Two of these plates close the magnetic circuit of a flat linear motor, one on each side of the coil. Each holds two magnets and joins two steel end plates.

Measure from the centre of the inner face, x along the stroke, y up.

- End plates: 6 mm thick, 28 mm high, centred at x = ±43. Each has a 3 mm dowel standing 3 mm proud at y = 0 and M2.5 threads at y = ±10
- Magnets: 33 x 26 x 3 mm at x = ±17.25, their faces 2.5 mm above the inner face
- The two magnets face the coil with opposite poles. Each sends about 0.34 mWb across the gap; half returns by the near end plate and half through the plate's middle, from the other magnet
- The magnets pull the plate inward during fitting, with about 110 N across the gap and about 250 N in all as it meets the end plates, which must be controlled
- One of the two plates is held to the housing by M2.5 screws from outside, at (±43, ±4.5)
- Nothing may stand above the outer face
- 400 a year

The plate must carry flux, so it is mild steel, 92 x 28 x 5.5 mm. Behind a magnet 5 mm of steel is left: 0.17 mWb / (28 x 5 mm) = 1.2 T. Leakage raises that to an estimated 1.7 T, which mild steel still carries.

Each magnet is glued in its own pocket, 0.5 mm deep with 0.05 mm of play all round. The pocket fixes its place and leaves 2.5 mm standing.

One dowel hole is round. The other is a slot with 0.6 mm of freedom along the stroke, so a small error in spacing can't jam the plate.

Four corner notches, 2.7 mm deep, sink the M2.5 heads below the outer face. The four threaded holes at (±43, ±4.5) do two jobs: jacking screws in them bear on the end plates and let the plate down against the pull, and later they take the housing screws. Both plates can therefore be the same part. The pull is greatest at the end: 0.17 mWb through each 28 x 6 mm joint is 1.0 T, which adds 68 N per joint to the 110 N. That makes about 250 N, or 63 N on each screw, which is little for an M2.5.

It is milled with stock on both faces, which are then ground, and nickel plated against rust.

CAD program (build123d, mm):

```python
"""Field plate. Its inner face lies at z = 0."""

import math
from build123d import *

CLEAR = {2: 2.4, 2.5: 2.9, 3: 3.4, 4: 4.5}
SEAT = {2.5: 5, 3: 6, 4: 7.5}  # counterbores
DOWEL_D = 3
PIN_D = 2
PIN_DEPTH = 3.5
SLIP = 0.03
LEAD_IN = 0.3
MOTOR_L, MOTOR_H, FIELD_T, END_T = 92, 28, 5.5, 6
END_Y = (MOTOR_L - END_T) / 2
TIE_Z = 10
MOUNT_Z = 4.5
NOTCH_DEPTH = 2.7
TIE_HOLES = [(a * END_Y, b * TIE_Z) for a in (-1, 1) for b in (-1, 1)]
MOUNT_HOLES = [(a * END_Y, b * MOUNT_Z) for a in (-1, 1) for b in (-1, 1)]  # jacking screws in them lower a plate against its magnets' pull
DOWEL_SLOT = 0.6  # a field plate's rear dowel has this freedom along the stroke
MAGNET_L = 33
MAGNET_H = 26
MAGNET_R = 2
MAGNET_GAP = 1.5
MAGNET_SINK, MAGNET_PLAY = 0.5, 0.05
MAGNET_SPOTS = [(s * (MAGNET_L + MAGNET_GAP) / 2, 0) for s in (-1, 1)]
UP, DOWN = (Align.CENTER, Align.CENTER, Align.MIN), (Align.CENTER, Align.CENTER, Align.MAX)
Z = Vector(0, 0, 1)


def facing(point, way):
    """A place whose +z points that way."""
    return Plane(point, z_dir=way).location


def reamed_hole(d=PIN_D, depth=PIN_DEPTH, fit=SLIP):
    """A blind dowel hole, with the drill a little deeper."""
    Hole((d + fit) / 2, depth)
    Hole((d - 0.2) / 2, depth + 0.6)


def pin_hole(d=PIN_D, depth=PIN_DEPTH, fit=SLIP):
    """The same with a lead-in."""
    reamed_hole(d, depth, fit)
    recess(d + fit, LEAD_IN)


def recess(d, depth):
    """A bore with a lead-in."""
    Hole(d / 2, depth)
    Cone(d / 2, d / 2 + LEAD_IN, LEAD_IN, align=DOWN, mode=Mode.SUBTRACT)


def magnet_outline(play=0):
    with BuildSketch() as outline:
        RectangleRounded(MAGNET_L + 2 * play, MAGNET_H + 2 * play, MAGNET_R + play)
    return outline.sketch


def magnet_pockets():
    with BuildSketch() as outline:
        with Locations(*MAGNET_SPOTS):
            add(magnet_outline(MAGNET_PLAY))
    return outline.sketch


def dowel_slot_outline():
    with BuildSketch() as outline:
        with Locations((END_Y, 0)):
            SlotCenterToCenter(DOWEL_SLOT, DOWEL_D + SLIP)
    return outline.sketch


with BuildPart() as plate:
    Box(MOTOR_L, MOTOR_H, FIELD_T, align=UP)
    extrude(magnet_pockets(), MAGNET_SINK, dir=Z, mode=Mode.SUBTRACT)
    extrude(dowel_slot_outline(), PIN_DEPTH, dir=Z, mode=Mode.SUBTRACT)
    with Locations(facing((-END_Y, 0, 0), -Z)):
        pin_hole(DOWEL_D)
    with BuildSketch(Plane.XY.offset(FIELD_T)):
        with Locations(*[(math.copysign(MOTOR_L / 2, y), z) for y, z in TIE_HOLES]):
            SlotCenterToCenter(END_T, SEAT[2.5])
    extrude(amount=-NOTCH_DEPTH, mode=Mode.SUBTRACT)
    with Locations(*TIE_HOLES):
        Hole(CLEAR[2.5] / 2)
    with Locations(*MOUNT_HOLES):
        Hole(2.5 / 2)

result = plate.part
```
